Below the chamber of our incubator is a bay with mains leads and the electric door lock. Please design the removable panel that closes its front, behind the lower edge of the outer door. Heights are from the ground, widths from the cabinet's middle.

The panel lies against the side walls' front flanges and a lock post, all in one plane. The cabinet is 620 mm wide; the bay runs from 25 mm up to the front panel's lower edge at 105 mm. M4 threads wait in the flanges at 292 mm either side, height 63 mm. The side walls are earthed, and the panel must be earthed through them.

Through the panel pass:
- the door's strike, 12 mm wide and 2 mm thick, at heights 64 to 66 mm in the middle
- the lock's 4 mm release pin, in the middle at 89 mm
- two lock screws with 5.6 mm heads, seated on the post, 20 mm either side at 77 mm
- a snap-in door switch with a 13.8 mm body, 44 mm right at 77 mm

The post takes the lock's pull. Yearly need: 2,000.

The lock's pull goes into the post, so this panel is only a cover. A flat sheet of 1 mm DC01 steel, laser cut and painted to match the cabinet, is enough. It measures 620 x 79 mm and leaves a 1 mm joint under the front panel.

One slot, 17 x 34 mm, serves both the strike and the release pin. It gives the strike 2.5 mm at each side and 4 mm below, and the pin 3 mm above, so a door that hangs slightly off still enters.

The lock screws' heads pass through 7 mm holes instead of clamping the panel. Its own two screws, in 4.5 mm holes, are then all that hold it, and it comes off while the lock stays in place.

Mains leads lie behind the panel, and its paint would insulate it from the earthed side walls. So a toothed M4 washer goes under the head of each of these two screws: it bites through the paint and earths the panel through the screw. The flanges' threads must be kept free of paint.

The door switch snaps into a 14 mm hole.

The part in CadQuery (millimetres):

```python
"""Kick panel, lying flat with its outer face up: x from the cabinet's middle, y the height from the ground."""

import cadquery as cq

WIDTH = 620
UNDERSIDE = 25
DECK = 105
SHEET = 1
SEAM = DECK - 0.5
BAY_MID = 63
LOCK_Z, LOCK_SLOT, SWITCH_X = 77, (17, 34), 44
SIDES = (-1, 1)

KICK_SCREWS = [(s * 292, BAY_MID) for s in SIDES]
LOCK_SCREWS = [(s * 20, LOCK_Z) for s in SIDES]


def slab(width, length, t, corner, at):
    """A flat plate on z = 0, with rounded corners."""
    return (
        cq.Workplane("XY")
        .center(*at)
        .rect(width, length)
        .extrude(t)
        .edges("|Z")
        .fillet(corner)
    )


def bay_panel():
    return slab(WIDTH, SEAM - 0.5 - UNDERSIDE, SHEET, 1, (0, (SEAM - 0.5 + UNDERSIDE) / 2))


panel = (
    bay_panel()
    .cut(slab(*LOCK_SLOT, SHEET, 2, (0, LOCK_Z)))
    .faces(">Z")
    .workplane(origin=(0, 0, 0))
    .pushPoints(KICK_SCREWS)
    .hole(4.5)
    .pushPoints(LOCK_SCREWS)
    .hole(7)
    .pushPoints([(SWITCH_X, LOCK_Z)])
    .hole(14)
)

result = panel
```
